This shell holds a patient's calf or ankle on a robotic leg, through a 5 mm padded wrap. Limbs from 80 to 150 mm across must sit centred without a change of parts. It is screwed to a flat metal face 34 mm high and 40 wide behind the limb, with two M5 threads 24 mm apart across the limb; no screw head may touch the wrap. A 50 mm strap goes round the front of the limb and fastens at both sides of the shell, pulling with up to 400 N at each. It is worn over clothing and wiped after use. Each machine has four, which makes 80 a year.

A round cup fits one size of limb. A vee fits many: its flanks open at 80° and touch every limb on both sides. With the wrap, limbs have radii from 45 to 80 mm, so the root is rounded at 44, and the largest still touches the flank 43 mm out of 72.

Near each tip a slot 52 mm long leaves a bar 14 mm wide and 8 thick, and the strap goes round it with no buckle or rivet. Under 400 N the bar bends with 400 x 52 / 12 = 1,730 N mm, or about 14 MPa across its thickness with its corners eased. PA12 bears that well. The two webs that hold the bar, each 9 mm wide and 8 thick, carry more. On a thin limb the strap pulls square to the flank, 12 mm from the slot's far side: 400 x 12 = 4,800 N mm, or 25 MPa in the two. The bar's ends also twist them, with 14 MPa of shear, which makes about 35 MPa together. Printed PA12 breaks at about 48 MPa, which leaves a factor of only 1.4, and a part that holds a patient should have 2.5. So the shell as drawn is too weak here and must grow from 70 mm long to 84, still within the wrap's 96. Its webs are then 16 mm wide: 14 MPa of bending and 7 of shear make about 18 MPa together, a factor of 2.6.

The shell is 70 mm long and thickest at its seat, 12 mm in the middle and more toward the sides. The screw heads lie at least 4 mm below the surface. Slots, sunk holes and changing walls come free in printing, and 80 a year would not repay a mould.

CAD program (OpenSCAD, mm):

```openscad
// Calf shell. Thickest at its seat; at the tip of each flank a slot leaves a bar for the strap.

$fn = 180;
eps = 0.01;

STRAP_W = 50;
CRADLE = 50;
STRAP_BAR = [14, 8];
STRAP_SLOT = 5;
HEAD_SUNK = 4;

// Calf cuff
r = 62;
root = 44;
flank_length = 72;
seat = 12;
heel = [30, 18];            // y of the corner, its radius
shell = 70;
screws = [[-12, 0], [12, 0]];  // y, z

screw_d = 5;
screw_clear = 5.5;          // ISO 273
screw_mouth = 2.24 * screw_d;
head_d = 11.6;
head_depth = 10;

// From the middle of the wrap to the root of the shell.
cuff_floor = root + (r - root) / cos(CRADLE);

l = STRAP_BAR[0];
t = STRAP_BAR[1];

function polar(r, angle) = r * [cos(angle), sin(angle)];
function unit(v) = v / norm(v);

// A point so far back from the tip of the shell's flank, and so far out from its inner face.
function on_flank(back, out) =
    [root - cuff_floor, 0] + polar(root + out, 180 - CRADLE) + polar(flank_length - back, 90 - CRADLE);

function flipped(corners) =
    [for (k = [len(corners) - 1 : -1 : 0]) [corners[k][0], -corners[k][1], corners[k][2]]];

// The arc of radius r that rounds corner p between its neighbours a and b.
function corner_arc(a, p, b, r) =
    let (
        u = unit(a - p),
        v = unit(b - p),
        half = acos(u * v) / 2,
        centre = p + unit(u + v) * r / sin(half),
        start = p + u * r / tan(half) - centre,
        first = atan2(start[1], start[0]),
        turn = sign(cross(v, u)) * (180 - 2 * half),
        n = ceil($fn * abs(turn) / 360)
    )
    [for (i = [0 : n]) centre + polar(r, first + turn * i / n)];

// An outline from corners [x, y, radius].
module rounded(corners) {
    n = len(corners);
    xy = [for (c = corners) [c[0], c[1]]];
    polygon([
        for (k = [0 : n - 1])
            for (p = corners[k][2] > 0
                    ? corner_arc(xy[(k + n - 1) % n], xy[k], xy[(k + 1) % n], corners[k][2])
                    : [xy[k]])
                p
    ]);
}

flank = [
    concat(on_flank(0, 0), 3),
    concat(on_flank(0, t), 3),
    concat(on_flank(l + STRAP_SLOT + 1, t), 0),
    [-cuff_floor - seat, heel[0], heel[1]]
];

eye = [
    on_flank(l - 3, -1),
    on_flank(l, 2),
    on_flank(l, t - 2),
    on_flank(l - 3, t + 1),
    on_flank(l + STRAP_SLOT, t + 1),
    on_flank(l + STRAP_SLOT, -1)
];

// Countersunk hole along z, with room for the head above z = 0.
module screw_hole() {
    rotate_extrude()
        polygon([
            [0, -seat],
            [screw_clear / 2, -seat],
            [screw_clear / 2, -(screw_mouth - screw_clear) / 2],
            [screw_mouth / 2, 0],
            [head_d / 2, 0],
            [head_d / 2, head_depth],
            [0, head_depth]
        ]);
}

difference() {
    linear_extrude(height = shell, center = true)
        rounded(concat([[-r / cos(CRADLE), 0, root]], flank, flipped(flank)));

    for (side = [0, 1])
        mirror([0, side, 0])
            linear_extrude(height = STRAP_W + 2, center = true)
                polygon(eye);

    for (p = screws)
        translate([-cuff_floor - HEAD_SUNK, p[0], p[1]])
            rotate([0, 90, 0])
                screw_hole();
}
```
